A laser welding head hangs beside a robot's tool flange, and this part joins the two. Use the flange centre as datum, x toward the head, z up.

Above is an adapter plate whose underside lies at z = −6. It has M6 threads, 10 deep, at x = 37 and 52, y = ±18, and two 6 mm pins at x = 32 and 54 that stand 6 mm proud. The flange's own screw heads hang under it as far as x = 19.2.

The head's spacer has an upright face at x = 79, 52 mm wide, from z = −21 down to −64. Four M5 screws pass through it at y = ±9, z = −37 and −55, and must be put in from the robot's side. Two 4 mm pins locate it at (y, z) = (17, −59) and (−13, −27).

Allow for 21.8 N m. The beam's position depends on this part, so it must not flex or shift. 300 a year.

The two joints lie at right angles, so the part is an angle. It is milled from one piece of 6061-T6, since a joint in the corner could shift the beam; then tumbled and nickel plated.

The level leg is 13 mm thick and 64 mm wide and starts at x = 23, past the flange's screw heads. Where the screw recesses and a pin's slot weaken it most, 21.8 N m gives about 21.8 / 1,014 mm³ = 21 MPa, so it is sized for stiffness. The M6 heads are sunk 6.5 mm from below.

The upright is 18 mm thick and reaches down to z = −65, behind the whole spacer. Its four 5.5 mm holes are open toward the robot, below the leg, where a key reaches them.

For the 6 mm pins there is one reamed hole and one slot that points at it, so the pins' spacing may vary without play in the angle. The upper outer corner is cut off in a slope.

The model, in CadQuery:

```python
"""Head bracket."""

import cadquery as cq


def rect(u0, u1, v0, v1):
    return [(u0, v0), (u1, v0), (u1, v1), (u0, v1)]


DOWEL_FLOAT = 1.5
CLEAR = {3: 3.4, 4: 4.5, 5: 5.5, 6: 6.6, 8: 9, 10: 11}
ADAPTER_BOTTOM = -6
LEG_BOTTOM = -19
UPRIGHT = (61, 79)
COLLIMATOR_TOP = -21
LEG_DOWELS = [(32, 0), (54, 0)]
UPRIGHT_DOWELS = [(17, -59), (-13, -27)]
LEG_SCREWS, LEG_SCREW_SEAT, UPRIGHT_SCREWS = rect(37, 52, -18, 18), LEG_BOTTOM + 6.5, rect(-9, 9, -55, -37)
BRACKET_HALF, BRACKET_SLOPE = 32, [(UPRIGHT[1], COLLIMATOR_TOP), (UPRIGHT[0], ADAPTER_BOTTOM)]
HEAD_BRACKET_PLAN = [(23, ADAPTER_BOTTOM), (23, LEG_BOTTOM), (UPRIGHT[0], LEG_BOTTOM), (UPRIGHT[0], -65), (UPRIGHT[1], -65), *BRACKET_SLOPE]

leg_top = cq.Workplane("XY", origin=(0, 0, ADAPTER_BOTTOM))
leg_underside = cq.Workplane("XY", origin=(0, 0, LEG_BOTTOM))
upright_front = cq.Workplane("YZ", origin=(UPRIGHT[1], 0, 0))

part = cq.Workplane("XZ").polyline(HEAD_BRACKET_PLAN).close().extrude(BRACKET_HALF, both=True)

# leg screws and their heads
part = part.copyWorkplane(leg_top).pushPoints(LEG_SCREWS).circle(CLEAR[6] / 2).cutBlind(LEG_BOTTOM - ADAPTER_BOTTOM)
part = part.copyWorkplane(leg_underside).pushPoints(LEG_SCREWS).circle(11 / 2).cutBlind(LEG_SCREW_SEAT - LEG_BOTTOM)

# A reamed hole for the first dowel, and for the second a slot that points at it, so that their distance may scatter.
part = part.copyWorkplane(leg_top).pushPoints(LEG_DOWELS[:1]).circle(6 / 2).cutBlind(-7)
part = part.copyWorkplane(leg_top).pushPoints(LEG_DOWELS[1:]).slot2D(6 + 2 * DOWEL_FLOAT, 6).cutBlind(-7)

# head screws and head dowels
part = part.copyWorkplane(upright_front).pushPoints(UPRIGHT_SCREWS).circle(CLEAR[5] / 2).cutBlind(UPRIGHT[0] - UPRIGHT[1])
part = part.copyWorkplane(upright_front).pushPoints(UPRIGHT_DOWELS).circle(4 / 2).cutBlind(-6)

result = part
```
